A sliding piece links a spring, a press plate and two switches. Datum: centre of the wall box's front rim, x right, y up, z outward; positions are for the set state.

- Push down on a 90° notch, bottom at y 19.5, in a plate at z 20.5 to 23.
- Take 12 N from a spring, 5.6 mm outside and 4.2 mm inside, lower end y 25.8, axis z 21.6.
- Slide along two ribs at x ±4, 1.2 mm wide, ending at z 18.6.
- A circuit board, front face z 5.2, has a slot 2.4 mm wide from y 21.5 to 36 for guidance.
- Hold two switch buttons at z 15.5 (x ±10, y 30.6, 2.9 mm wide, tips rounded to a 1.2 mm radius in side view). They spring out to 16.9 and must have changed over, 0.9 mm out, within 2.5 mm of drop.
- Move 0.8 mm up and 5 mm down in use, and 9.5 mm down for assembly. The last, with the press plate out, takes its lower end behind a wall that lies below y 14.6 and reaches back to z 23.2.
- Ceiling at z 25.
- Must slide without grease, −10 to +55 °C. 100,000 a year.

Sliding dry for years under a light spring suits acetal, injection moulded. The body is a plate 25 × 21 × 1.5 mm. Its nose pushes on the notch nearly in line with the spring, so the 12 N hardly tips it.

Runners astride the ribs steer it with about 0.3 mm play. Behind, a 1.8 mm keel stops 0.4 mm short of the board and keeps the plate from tilting back; the keel's head runs in the board's slot. The head spans y 31.5 to 34.5, which stays inside the slot even 9.5 mm down.

The spring sits on a tapered spigot, 3.8 mm at its base. A window behind the spigot lets the mould's core shape it without a slide.

Each button has a ramp 1.6 mm deep, 3.6 mm wide. It slopes off over 2.4 mm, so the button is 0.9 mm out about 2 mm down, ahead of the 2.5 mm limit.

The part in OpenSCAD (millimetres):

```openscad
// Plunger.

$fn = 96;
eps = 0.01;

WALL = 2;
RIB = 1.2;
PLAY = 0.2;
RIB_DRAFT = 0.6;
FACE = 27;
CEILING = FACE - WALL;
ELEMENT_FACE = 23;
ELEMENT_Y = [-30, 21.5];
NOTCH = 2;
DROP = 5;
NOSE_Y = ELEMENT_Y[1] - NOTCH;
NOSE_W = 3.4;
SPRING_SEAT = [6.4, 1.5];
SPIGOT = [3.8, 4];
SPRING_Y = [25.8, 41.8];
SPRING_Z = 21.6;
PLATE_X = 12.5;
PLATE_Y = [NOSE_Y, 40.5];
PLATE_Z = [17.1, 18.6];
GUIDE_X = 4;
RUNNER_H = 2.4;
KEEL = 1.8;
HEAD_Y = [31.5, 34.5];
DWELL = 0.2;
RAMP = 2.4;
LIFT = 1.6;  // the switches change over 1 to 1.9 down
BOARD_Z = 3.6;
BOARD_T = 1.6;
BOARD_TOP = BOARD_Z + BOARD_T;
POLE_X = 10;
SWITCH_Y = 28;
BUTTON = [2.9, 2.5, 3.6];
BUTTON_Y = 2.6;

back = PLATE_Z[0];
face = PLATE_Z[1];
x = NOSE_W / 2;
crest = SWITCH_Y + BUTTON_Y + DWELL;
spigot_length = SPIGOT[1] + 0.5;

function about(middle, width) = [middle - width / 2, middle + width / 2];

// A prism that has the convex outline at z[0] and narrows up to z[1].
module drafted(z) {
    hull() {
        translate([0, 0, z[0]])
            linear_extrude(height = eps)
                children();
        translate([0, 0, z[1] - eps])
            linear_extrude(height = eps)
                offset(delta = -(z[1] - z[0]) * tan(RIB_DRAFT))
                    children();
    }
}

// A drafted rib, pad or pocket, which narrows from z[0] toward z[1].
module block(x, y, z) {
    size = [x[1] - x[0], y[1] - y[0]];
    height = abs(z[1] - z[0]);
    inset = height * tan(RIB_DRAFT);
    translate([(x[0] + x[1]) / 2, (y[0] + y[1]) / 2, z[0]])
        mirror([0, 0, z[1] < z[0] ? 1 : 0])
            linear_extrude(height = height, scale = [1 - 2 * inset / size[0], 1 - 2 * inset / size[1]])
                square(size, center = true);
}

// The opening in the plunger's plate and keel, behind the spigot.
module spigot_window() {
    block(about(0, SPIGOT[0] + 1.2),
          [SPRING_Y[0] - PLAY, SPRING_Y[0] + SPIGOT[1] + 0.7],
          [BOARD_TOP, SPRING_Z]);
}

module plate() {
    drafted([back, face])
        translate([0, (PLATE_Y[0] + PLATE_Y[1]) / 2])
            offset(r = 1)
                square([2 * PLATE_X - 2, PLATE_Y[1] - PLATE_Y[0] - 2], center = true);
}

module runner() {
    block(about(GUIDE_X + RIB + PLAY, RIB),
          [ELEMENT_Y[1] + DROP, PLATE_Y[1] - 0.5],
          [face - eps, face + RUNNER_H]);
}

module keel() {
    block(about(0, KEEL), [PLATE_Y[0] + 0.5, PLATE_Y[1] - 0.5], [back + eps, BOARD_TOP + 2 * PLAY]);
    block(about(0, KEEL), HEAD_Y, [back + eps, BOARD_Z - 0.5]);
}

// V nose; with the press plate out it passes behind the wall at z 23.2, until the spring is slack
module nose() {
    drafted([face - eps, ELEMENT_FACE - PLAY])
        hull() {
            translate([0, NOSE_Y + sqrt(2)])
                circle(r = 1);
            polygon([
                [x, NOSE_Y + x],
                [x, SPRING_Y[0] - 1],
                [-x, SPRING_Y[0] - 1],
                [-x, NOSE_Y + x],
            ]);
        }
}

module seat() {
    block(about(0, SPRING_SEAT[0]),
          [SPRING_Y[0] - SPRING_SEAT[1], SPRING_Y[0]],
          [face - eps, CEILING - 2 * PLAY]);
}

module spigot() {
    translate([0, SPRING_Y[0] - 0.5, SPRING_Z])
        rotate([-90, 0, 0])
            cylinder(h = spigot_length, r1 = SPIGOT[0] / 2, r2 = SPIGOT[0] / 2 - spigot_length * 0.1);
}

module ramp() {
    translate([POLE_X, 0, 0])
        rotate([90, 0, 90])
            linear_extrude(height = BUTTON[0] + 0.7, center = true)
                polygon([
                    [crest - 3, back + eps],
                    [crest - 3, back - LIFT],
                    [crest, back - LIFT],
                    [crest + RAMP, back],
                    [crest + RAMP, back + eps],
                ]);
}

module plunger() {
    difference() {
        union() {
            plate();

            // Runners astride the two ribs, and a keel with its head in the board's slot
            for (side = [0, 1])
                mirror([side, 0, 0])
                    runner();
            keel();

            nose();
            seat();
        }
        spigot_window();
    }

    // The spring's spigot
    spigot();

    // A ramp for each switch button
    for (side = [0, 1])
        mirror([side, 0, 0])
            ramp();
}

plunger();
```
